- Holds at least 120 ml of water for a robot's mop. The owner lifts it out upward and must see the level.
- Datum: robot's axis at floor level; x forward, z up, mm.
- Its bay: front wall at x −111.5, sides at y ±58.5, rear wall at radius 154.5. A sensor's block reaches in to x −147.5 over y ±18.
- It stands on ribs at z 26.5.
- A flat ABS lid closes it for good at z 73, watertight; the lid's finger well takes up 12 ml. The tank is filled through a hole 16 across in the lid, whose plug has a pinhole for air.
- An ABS valve enters from below at (−122, −33): body 9 across, flange 14 × 1.2. It needs a lasting, watertight joint, and its flange may not stand out below.
- 100,000 a year.

Clear ABS shows the level and welds to a lid and valve of the same plastic, so neither joint needs a seal or glue. The tank is an open tub, which injection moulding makes in a plain two-part mould.

It follows the bay with a 0.9 mm gap at the rim. The walls lean 0.6°, so the gap widens downward and the tank drops in easily. A recess in the rear wall clears the sensor.

With 1.8 mm walls the inside measures about 3,500 mm² by 44.7 mm, or 157 ml. Less the finger well and the draft, about 140 ml remain.

A ridge 0.4 mm high and 0.8 mm wide runs round the rim, and another round the valve's hole. Ultrasonic welding melts these ridges first, which makes a continuous joint. The valve's flange sits in a recess 1.6 mm deep, so it doesn't stand out below. The floor's outer edge is rounded by 2 mm.

The part in build123d (millimetres):

```python
"""Water tank. A ridge round the rim and one in the valve's recess direct the two ultrasonic welds; they are drawn before they melt down."""

import math
from build123d import *

THIN = 1.8
DRAFT = 0.6
COVE = 1  # radius of inside corners, about half a wall
BODY_R = 164
BAY_REAR = -111.5
BAY_Y = 58.5
BAY_R = 154.5
DENT_X, DENT_Y = -147.5, 18  # face and half width of the sensor's block in the bay's rear wall
TANK_Z = (26.5, 73)
VALVE_AT = (-122, -33)
VALVE_D = 9
TANK_GAP = 0.9
VALVE_FLANGE = (14, 1.2)
DIRECTOR = 0.4


def rect(x0, x1, y0, y1, r=0):
    with BuildSketch() as s:
        with Locations(((x0 + x1) / 2, (y0 + y1) / 2)):
            RectangleRounded(abs(x1 - x0), abs(y1 - y0), r) if r else Rectangle(abs(x1 - x0), abs(y1 - y0))
    return s.sketch


def discs(d, *centres):
    with BuildSketch() as s:
        with Locations(*(centres or [(0, 0)])):
            Circle(d / 2)
    return s.sketch


def outline(*corners):
    """A polygon; a third number rounds that corner."""
    area = sum(a[0] * b[1] - a[1] * b[0] for a, b in zip(corners, corners[1:] + corners[:1]))
    with BuildSketch() as s:
        Polygon(*[c[:2] for c in (corners if area > 0 else corners[::-1])], align=None)
        for c in corners:
            if len(c) > 2:
                fillet(s.vertices().sort_by_distance((*c[:2], 0))[0], c[2])
    return s.sketch


def rounded(sketch, r):
    with BuildSketch() as s:
        add(sketch)
        fillet(s.vertices(), r)
    return s.sketch


def prisms(sketches, z0, z1, draft=DRAFT, plane=Plane.XY):
    """Extrusions from z0 to z1 that narrow toward z1."""
    solids, way = [], math.copysign(1, z1 - z0)
    for face in (f for s in (sketches if isinstance(sketches, list) else [sketches]) for f in s.faces()):
        solid = Solid.extrude(Pos(0, 0, z0) * face, (0, 0, z1 - z0))
        if draft:
            solid = solid.draft([f for f in solid.faces() if abs(f.normal_at().Z) < 0.5], Plane((0, 0, z0), z_dir=(0, 0, way)), draft)
        solids.append(plane.location * solid)
    return solids


def pad(sketches, z0, z1, draft=DRAFT, plane=Plane.XY, mode=Mode.ADD):
    add(prisms(sketches, z0, z1, draft, plane), mode=mode)


def pocket(sketches, z0, z1, draft=DRAFT, plane=Plane.XY):
    pad(sketches, z0, z1, draft, plane, Mode.SUBTRACT)


def holes(d, centres, z0, z1, plane=Plane.XY):
    pocket([discs(d, c) for c in centres], z0, z1, 0, plane)


def rounded_end(sketch, z0, z1, r=COVE):
    """An extrusion whose rim at z1 is rounded."""
    solid = prisms(sketch, z0, z1)[0]
    return solid.fillet(r, solid.faces().sort_by(Axis.Z)[-1 if z1 > z0 else 0].edges())


def tank_outline(grow=0, front=None):
    front, x, y = front or BAY_REAR + grow, DENT_X - grow, DENT_Y - 0.4 * grow
    dent = outline((x, y), (x - 15, y + 15), (x - 15, -y - 15), (x, -y))
    return rounded((rect(-BODY_R, front, -BAY_Y - grow, BAY_Y + grow) & discs(2 * (BAY_R + grow))) - dent, 5 + grow)


low, rim = TANK_Z[0], TANK_Z[1] - DIRECTOR
seat, middle = low + VALVE_FLANGE[1] + DIRECTOR, -TANK_GAP - THIN / 2
ring = (VALVE_D + VALVE_FLANGE[0]) / 2
with BuildPart() as p:
    add(rounded_end(tank_outline(-TANK_GAP), rim, low, 2 * COVE))
    add(rounded_end(tank_outline(-TANK_GAP - THIN), rim, low + THIN), mode=Mode.SUBTRACT)
    pad(tank_outline(middle + DIRECTOR) - tank_outline(middle - DIRECTOR), rim, rim + DIRECTOR, 30)
    pad(discs(VALVE_FLANGE[0] + 3.4, VALVE_AT), low + 1, seat + THIN)
    holes(VALVE_FLANGE[0] + 0.2, [VALVE_AT], low, seat)
    holes(VALVE_D + 0.1, [VALVE_AT], low, seat + THIN)
    pad(discs(ring + 2 * DIRECTOR, VALVE_AT) - discs(ring - 2 * DIRECTOR, VALVE_AT), seat, seat - DIRECTOR, 30)

result = p.part
```
